Four pumps, with their plate about 2 kg, hang on an upright plate below a spraying drone's frame, and this part stops the plate from swinging fore and aft. With x aft and z up from the ground under the drone's centre, it is fixed to the frame's underside, z 253, by an M4 screw at x −151, y 0, and to the plate's front face, x −50, by an M4 screw at z 84, y 0. Pump motors stand forward from the plate on both sides and leave it y ±20; a hard landing throws 60 N fore and aft at z 158, spray wets everything, and 5,000 are needed a year.

The 60 N acts 95 mm below the frame and the stay holds the plate 169 mm below it, so the stay must supply 34 N fore and aft. At its slope that is about 70 N along the strip.

A flat strip with two bends is the cheapest strut that offers a face to both a level and an upright surface. It is 30 mm wide, which leaves 5 mm to the motors on each side, and 3 mm thick. The screws sit 13 mm from the corners. The upper tab is bent by 60 N × 13 mm over a section of 45 mm³, or 17 MPa, so the strip is far from its limit.

5052 takes the bends at an inside radius of 3 mm without cracking and resists spray once anodised. The 4.5 mm holes are cut with the outline, and their play, with that of the like holes in frame and plate about 0.5 mm each way at each screw, takes up the spread in the bends' places. It doesn't take up their angles: a bend 1° out carries the far end of the 177 mm slope 3 mm off. The screws spring the strip back as they draw its tabs flat. That takes 1.9 N m at the bend, or about 290 N at a screw 6.5 mm from the tab's edge, where an M4 pulls with over 1,000 N, and it bends the strip to about 40 MPa, well below the 190 MPa at which 5052-H32 yields.

CAD program (OpenSCAD, mm):

```openscad
// Bracket stay.

$fn = 96;
eps = 0.01;

ARM_Z = 285;
DECK_T = 2;
FRAME_GAP = 60;
FLOOR_Z = ARM_Z - FRAME_GAP / 2;
BELOW_Z = FLOOR_Z - DECK_T;
BRACKET_T = 3;
PUMP_FACE_X = -47;
STAY_W = 30;
STAY_X = -151;
STAY_Z = 84;
STAY_TAB = 13;
STAY_EDGE = 6.5;
STAY_HOLE_D = 4.5;
BEND_STEPS = 24;

// Middle line in x and z, from the deck tab to the pump tab.
STAY_LINE = [
    [STAY_X - STAY_EDGE, BELOW_Z - BRACKET_T / 2],
    [STAY_X + STAY_TAB, BELOW_Z - BRACKET_T / 2],
    [PUMP_FACE_X - 1.5 * BRACKET_T, STAY_Z + STAY_TAB],
    [PUMP_FACE_X - 1.5 * BRACKET_T, STAY_Z - STAY_EDGE]
];

function heading(a, b) = atan2(b[1] - a[1], b[0] - a[0]);
function polar(r, angle) = r * [cos(angle), sin(angle)];

// Arc of radius r about the centre of a clockwise bend from heading a to b.
function bend(corner, a, b, r, t) =
    let (centre = corner - polar(1.5 * t / cos((b - a) / 2), (a + b) / 2 + 90))
    [for (i = [0:BEND_STEPS]) centre + polar(r, a + (b - a) * i / BEND_STEPS + 90)];

// One face of the strip: side 1 is outside the bends, -1 is inside.
function face(line, t, side) =
    let (
        a = [for (i = [0:2]) heading(line[i], line[i + 1])],
        r = 1.5 * t + side * t / 2
    )
    concat(
        [line[0] + polar(side * t / 2, a[0] + 90)],
        bend(line[1], a[0], a[1], r, t),
        bend(line[2], a[1], a[2], r, t),
        [line[3] + polar(side * t / 2, a[2] + 90)]
    );

function reversed(points) = [for (i = [len(points) - 1:-1:0]) points[i]];

// Bends a strip along a middle line in x and z, with an inner radius of one thickness.
module strip(line, t, width) {
    rotate([90, 0, 0])
        linear_extrude(width, center = true)
            polygon(concat(face(line, t, 1), reversed(face(line, t, -1))));
}

module hole(at, turn, d, depth) {
    translate(at)
        rotate(turn)
            translate([0, 0, -eps])
                cylinder(d = d, h = depth + 2 * eps);
}

difference() {
    strip(STAY_LINE, BRACKET_T, STAY_W);
    hole([STAY_X, 0, BELOW_Z], [180, 0, 0], STAY_HOLE_D, BRACKET_T);
    hole([PUMP_FACE_X - BRACKET_T, 0, STAY_Z], [0, -90, 0], STAY_HOLE_D, BRACKET_T);
}
```
